The control head of a laboratory bath stands on a flat steel plate, screwed to the deck over the rear of the open tank. Vapour must not escape between plate and deck. Datum: middle of the plate's rear edge; x forward, in mm.

- Plate: 210 long, 280 wide, 1.5 thick, corner radius 10.
- Four M4 screws at x 26 and 184, y ±132, each in a stop ring of 8 diameter that holds plate and deck 1.0 apart.
- Tank opening in the deck: from x 41 forward past the plate's front edge, y ±92, corner radius 42. The lid closes the front.
- A 12.7 cable tube passes at x 20, y -68, through a 21 hole in the deck. The head's lead runs down the tube to a plug (2 x 2 contacts, 5.7 pitch), which comes up through the deck's hole when the head is lifted.
- The four screws must not bow the plate.
- -30 to 180 °C; the head comes off for service.
- 2,500 a year.

Four screws have to squeeze a seal under a thin plate, so the seal must be soft and small in area. I use closed-cell silicone sponge, which also stands the temperatures. It is 1.5 mm thick, and the stop rings bring it to 1.0 mm, a squeeze of one third however hard the screws are turned.

The outline follows the plate, with a U-shaped cut 1 mm outside the tank's opening. Three large windows then leave lands 6 mm wide beside the opening and along most of the rear edge. They halve the area to be squeezed, from about 275 to 136 cm².

Material stays where it is needed: a 16 mm strip along each side for the screws, and a broad patch round the cable tube, which covers the deck's 21 mm hole. The holes for the rings are 8.5 mm, so the sponge does not ride up on them.

The hole for the cable tube is 12.8 mm, and the plug on the head's lead is at least 11.4 mm square, or 16 mm across its corners. With the hole alone, the gasket would therefore be caught on the lead when the head comes off, and could not be changed without forcing the plug through or taking it apart. So a slit runs from this hole straight to the rear edge, 13.6 mm long, and the gasket slips off the lead sideways; the sponge between the hole and the tank stays whole.

A steel-rule die cuts it in one stroke.

CAD program (FreeCAD, mm):

```python
"""Gasket. Narrow lands round the tank, the cable tube and the plate's edge, which four screws can squeeze.

The brief's datum, the middle of the plate's rear edge, is at x = 14, y = 0 here; the deck's top is at z = 500.
"""

import FreeCAD as App
import Part
from FreeCAD import Vector

DECK_Z = 500
CABLE_AT = (34, -68)
TANK_X = 227
TANK = (330, 170)
TANK_R = 35
TANK_LIP = 6
PLATE_X, PLATE_W = (14, 224), 280
GASKET_T = 1.5
STOP_D = 8
PLATE_SCREWS = [(x, y) for x in (40, 198) for y in (-132, 132)]
PORT_TUBE = (12.7, 0.9, 25)
SLIT_W = 0.2  # drawn open; the die only parts the sponge here


def holes(z, d, spots, reach=2):
    return [Part.makeCylinder(d / 2, 2 * reach, Vector(x, y, z - reach)) for x, y in spots]


def pads(z, size, spots, length, r):
    """Rectangles with corner radius r."""
    shapes = []
    for x, y in spots:
        box = Part.makeBox(size[0], size[1], length, Vector(x - size[0] / 2, y - size[1] / 2, z))
        upright = [e for e in box.Edges if e.BoundBox.ZLength > length / 2]
        shapes.append(box.makeFillet(r, upright))
    return shapes


def windows(z, size, spots, r=1, reach=2):
    return pads(z - reach, size, spots, 2 * reach, r)


def tank_plan(z, grow, height):
    return pads(z, (TANK[0] + 2 * grow, TANK[1] + 2 * grow), [(TANK_X, 0)], height, TANK_R + grow)


def plate_blank(z, t, screw_hole):
    plate = pads(z, (PLATE_X[1] - PLATE_X[0], PLATE_W), [(sum(PLATE_X) / 2, 0)], t, 10)[0]
    return plate.cut(holes(z, screw_hole, PLATE_SCREWS) + holes(z, PORT_TUBE[0] + 0.1, [CABLE_AT]))


part = plate_blank(DECK_Z, GASKET_T, STOP_D + 0.5)
part = part.cut(tank_plan(DECK_Z, TANK_LIP + 2, GASKET_T))
part = part.cut(windows(DECK_Z, (198, 25), [(sum(PLATE_X) / 2, s * 111.5) for s in (-1, 1)], 3))
part = part.cut(windows(DECK_Z, (28, 144), [(CABLE_AT[0], 21)], 3))
# A slit from the cable tube's hole to the rear edge lets the gasket off the lead, whose plug is too big for the hole
part = part.cut(Part.makeBox(CABLE_AT[0] - PLATE_X[0], SLIT_W, GASKET_T, Vector(PLATE_X[0], CABLE_AT[1] - SLIT_W / 2, DECK_Z)))

result = part
Part.show(result)
```
